One end of a held part rests in this gripper finger. Take the jaw's front face as zero, forward as positive, and measure sideways from the gripper's axis. The part's end is rounded, 4 mm thick, and sits 30.7 mm forward and 39.6 mm out, pressing outward with up to 60 N.

The finger mounts on the jaw's side face, 12 mm out. This face has a lengthwise seat 12.02 mm wide and 1.5 mm deep, and two M3 threads 3.8 mm behind zero, 8.75 mm above and below the axis. The jaw is 24 mm high. It moves 5 mm outward, across the front of a wall that begins 8.5 mm behind zero.

A 5 mm round sensor, inserted from behind, must look forward past the part's end. The finger may weigh 60 g. Three hundred are needed yearly.

The finger holds about 11 cm³, which means 31 g in aluminium but 86 g in steel, so steel breaks the 60 g limit. I mill it from 7075 and hard anodise it against wear in the notch.

A flange reaches 7.5 mm back along the jaw and stays 1 mm ahead of the wall. Its tongue, 11.96 mm wide, sets the height in the seat, and two M3 screws hold it. Apart from the notch's floor, the weakest section is the flange at the screw holes, where 60 × 34.5 N·mm on 161 mm³ gives 13 MPa. Each screw carries about 310 N.

From there the arm runs outward and forward, and narrows from 24 to 16 mm in height. The notch is 4.6 mm wide with 2.1 mm corner radii, so the rounded end seats in it. Behind the notch a 5.1 mm hole takes the sensor, which looks through a 2 mm hole and along an open groove in the tip. The sensor's hole has this size after anodising, as a 5 mm hole would leave a 5 mm sensor no play, and adhesive holds the sensor. The 2 mm hole lies on the sensor's axis, 41.2 mm out, since at 42 mm its edge would hide about half of a 2 mm beam. This leaves a 0.6 mm wall under the notch. Even if all 60 N pressed on the middle of a strip 5 mm long and 4 mm wide, fixed at its ends, 60 × 5 / 8 N·mm on 0.24 mm³ would give 156 MPa, and 7075-T6 yields at about 500 MPa. The 2 mm hole is drilled from behind before the groove is milled, as the drill would run off into an open groove.

The part in CadQuery (millimetres):

```python
"""Long finger. x = 0 is the jaw's front face, but forward is -X here, and outward is -Y."""

import math
import cadquery as cq

CLEAR = {3: 3.4, 4: 4.5, 5: 5.5, 6: 6.6}  # clearance holes
DRILL_POINT = 140
PLATE_W = 100
HEAD_H = 24
GUIDE_PITCH = 17.5
GUIDE_Z = (-GUIDE_PITCH / 2, GUIDE_PITCH / 2)
JAW_HALF = 12
SEAT_W = 12
FINGER_SCREW_X = 3.8
FLANGE_L, FLANGE_Y = 7.5, 19.5
TONGUE_L = 4
TONGUE_H = 1.3
TONGUE_PLAY = 0.04
TIP_X, TIP_H, TAPER_X, TAPER_ANGLE = -35, 16, -13, 30
NOTCH_FRONT = -33
NOTCH_REAR = -28.4
NOTCH_R = 2.1
LONG_NOTCH_Y = -39.6
SENSOR_Y, SENSOR_D = -41.2, 5.1  # after anodising; a 5 mm sensor is glued in
SENSOR_END, SIGHT_Y, SIGHT_D = -26, SENSOR_Y, 2  # the sight hole lies on the sensor's axis
TIP_GROOVE_Y, TIP_GROOVE_D, TIP_GROOVE_L = -43, 5, 6
LONG_FINGER = [
    (FLANGE_L, -JAW_HALF, 0), (0, -JAW_HALF, 0), (0, -7, 0), (-4, -7, 0.5), (-13, -26.5, 6), (-20, -35.5, 6),
    (NOTCH_REAR, -35.5, 0.5), (NOTCH_REAR, LONG_NOTCH_Y, NOTCH_R), (NOTCH_FRONT, LONG_NOTCH_Y, NOTCH_R), (NOTCH_FRONT, -37, 0),
    (TIP_X, -37, 0.5), (TIP_X, -41, 0.5), (-27.5, -44.5, 1), (-16, -44.5, 5), (0, -28.5, 0), (0, -FLANGE_Y, 0), (FLANGE_L, -FLANGE_Y, 0)]
TAPER_L = (HEAD_H - TIP_H) / 2 / math.tan(math.radians(TAPER_ANGLE))


def point_length(d):
    return d / 2 / math.tan(math.radians(DRILL_POINT / 2))


def bored(x, y, d, depth):
    """A bore from x towards +X."""
    return cq.Workplane("YZ", origin=(x, y, 0)).circle(d / 2).extrude(depth)


def finger_blank(corners):
    blank = (
        cq.Workplane("XY", origin=(0, 0, -HEAD_H / 2))
        .polyline([(x, y) for x, y, _ in corners])
        .close()
        .extrude(HEAD_H)
    )
    for x, y, radius in corners:
        if radius:
            blank = blank.edges(cq.selectors.NearestToPointSelector((x, y, 0))).fillet(radius)
    return blank


# the tip is lower than the root
relief = (
    cq.Workplane("XZ", origin=(0, PLATE_W, 0))
    .polyline([(TIP_X, TIP_H / 2), (TAPER_X - TAPER_L, TIP_H / 2), (TAPER_X, HEAD_H / 2), (TIP_X, HEAD_H / 2)])
    .close()
    .extrude(2 * PLATE_W)
)

tongue = cq.Workplane("XY").box(TONGUE_L, TONGUE_H, SEAT_W - TONGUE_PLAY).translate(
    (FLANGE_L - TONGUE_L / 2, -(JAW_HALF - TONGUE_H / 2), 0)
)

finger_screws = (
    cq.Workplane("XZ", origin=(0, -JAW_HALF, 0))
    .pushPoints([(FINGER_SCREW_X, z) for z in GUIDE_Z])
    .circle(CLEAR[3] / 2)
    .extrude(FLANGE_Y - JAW_HALF)
)

# takes a sensor, which looks along the groove in the tip
sensor = (
    cq.Workplane("XY", origin=(0, SENSOR_Y, 0))
    .polyline([(0, 0), (0, SENSOR_D / 2), (SENSOR_END, SENSOR_D / 2), (SENSOR_END - point_length(SENSOR_D), 0)])
    .close()
    .revolve(360, (0, 0, 0), (1, 0, 0))
)

result = (
    finger_blank(LONG_FINGER)
    .cut(relief)
    .cut(relief.mirror("XY"))
    .union(tongue)
    .cut(finger_screws)
    .cut(sensor)
    .cut(bored(TIP_X, TIP_GROOVE_Y, TIP_GROOVE_D, TIP_GROOVE_L))
    .cut(bored(TIP_X, SIGHT_Y, SIGHT_D, SENSOR_END - TIP_X))
)
```
